Whoever services our wall-mounted capacitor unit needs its connection diagram and fuse ratings kept permanently inside the steel box. This part carries them, on the inner face of the left side wall.

The wall is 1.21 mm thick and has four 2.4 mm holes for 2 mm rivets, in a rectangle 68 mm from front to back and 133 mm high. From the middle of that rectangle, the flat wall is free for 41 mm forwards, 53 mm backwards, 90 mm up and 90 mm down. Nothing may stand more than 8 mm off the wall, because the loaded chassis is lowered past it later.

The part goes in through the front of the finished box, past powder-coated edges. It carries only its own weight. The air is dry, and the walls reach an estimated 50 °C. Quantity: 1,000 a year.

A flat plate is enough, since it only has to show print and stay on four rivets. It is laser cut from 0.61 mm aluminium and then printed. Laser cutting needs no tool of its own, which suits 1,000 a year, and aluminium can keep bare cut edges without rusting.

The holes repeat the wall's 68 × 133 mm pattern. A 5 mm margin all round puts each rivet 2.5 diameters from the edge and makes the plate 78 × 143 mm. It reaches 39 mm forwards from its middle, inside the 41 mm available. Between the upper and lower rivet heads, the full width is free for the diagram over about 129 mm of height.

The holes are 2.4 mm for 2 mm rivets, which leaves play to line up all four. The corners are rounded to 3 mm so that no sharp point digs into the powder coat on the way in.

The plate weighs 7.8 × 14.3 × 0.061 × 2.7 = 18 g, a negligible load for the rivets.

CAD program (OpenSCAD, mm):

```openscad
// Diagram plate. Inside the left wall; it carries the connection diagram and the fuse ratings.

$fn = 96;

SIDE_RIVET_GRID = [68, 133];
SIDE_HOLE = 2.4;
DIAGRAM_MARGIN = 5;
LABEL_T = 0.61;
CORNER_R = 3;

module grid(across, up) {
    for (i = [-1, 1], j = [-1, 1])
        translate([i * across / 2, j * up / 2])
            children();
}

module rounded_rectangle(size, r) {
    offset(r = r)
        square([size[0] - 2 * r, size[1] - 2 * r], center = true);
}

linear_extrude(height = LABEL_T)
    difference() {
        rounded_rectangle([for (s = SIDE_RIVET_GRID) s + 2 * DIAGRAM_MARGIN], CORNER_R);
        grid(SIDE_RIVET_GRID[0], SIDE_RIVET_GRID[1])
            circle(d = SIDE_HOLE);
    }
```
